Behind the rear plate of a driverless carrier, a cross piece backs the tail bumper. Design that piece. Sideways positions are from the vehicle's centre line, left positive; heights are from the floor.

- It ends between two side plates whose inner faces are at ±700.
- Four stays reach it from the front at −610, −330, 320 and 610.
- Bumper rails 40 to 104 high lie against its rear face. Their M5 screws are 87 high, at −585, −390, −195, 0, 390 and 585.
- A laser scanner 155 wide, centred at 200, passes over it with its underside at 82.
- The contact strip's lead comes through at 200, 57.5 high, in a rubber bush for a 12 mm hole.
- The strip passes on up to 400 N at any point before the vehicle stands.
- Indoor use, painted with the chassis. Yearly need: 20.

A flat strip does this job: S235, 8 mm, laser-cut, 1,400 × 64 mm, as high as the rails that it backs. Eight millimetres holds M5 threads directly, so the rails need no nuts in a place that no hand reaches later.

The scanner forces a notch in the upper edge. It is 176 mm wide, for about 10 mm of air on each side, and its bottom lies at 78, 4 mm under the housing. That leaves 38 mm of height, and the lead's 12 mm hole sits in it.

This is the weak section. Between the stays at −330 and 320, a push of 400 N at the hole bends it with 400 × 120 × 530 / 650 = 39 N m. On 26 × 8 mm that is about 140 MPa, below the steel's 235 MPa, even with the ends taken as free to turn.

The model, in CadQuery:

```python
"""Tail band."""

import cadquery as cq

LENGTH = 3400
HALF_WIDTH = 782
BOTTOM, STRIP_H, STRIP_DEPTH = 40, 35, 64
STRIP_Z = BOTTOM + STRIP_H / 2
RAIL_TOP, RAIL_T, RAIL_SCREW_Z = 104, 10, 87
EDGE = STRIP_DEPTH + RAIL_T  # the chassis lies this far inside the bumper's outline
REAR_SCANNER_X, SCANNER_GAP = 200, 88
RUNS = {
    "short tail": (HALF_WIDTH, (197, 392)),
    "long tail": (REAR_SCANNER_X - SCANNER_GAP, (112, 307, 502, 697)),
}
RAIL_SCREWS = [(x - s, RAIL_SCREW_Z) for x, screws in RUNS.values() for s in screws]
PLATE_T = 8
SIDE_X = HALF_WIDTH - EDGE
GROMMET_HOLE = 12


def cross_plane(y):
    """Sketch in x and z; extrudes toward the nose."""
    return cq.Workplane("XZ", origin=(0, y, 0))


window = (
    cross_plane(LENGTH - EDGE)
    .moveTo(REAR_SCANNER_X, (78 + RAIL_TOP + 10) / 2)
    .rect(2 * SCANNER_GAP, RAIL_TOP + 10 - 78)
    .extrude(PLATE_T)
    .edges("|Y")
    .fillet(4)
)

band = (
    cross_plane(LENGTH - EDGE)
    .moveTo(0, (BOTTOM + RAIL_TOP) / 2)
    .rect(2 * (SIDE_X - PLATE_T), RAIL_TOP - BOTTOM)
    .pushPoints([(REAR_SCANNER_X, STRIP_Z)])
    .circle(GROMMET_HOLE / 2)
    .pushPoints(RAIL_SCREWS)
    .circle(5 / 2)
    .extrude(PLATE_T)
    .cut(window)
)

result = band
```
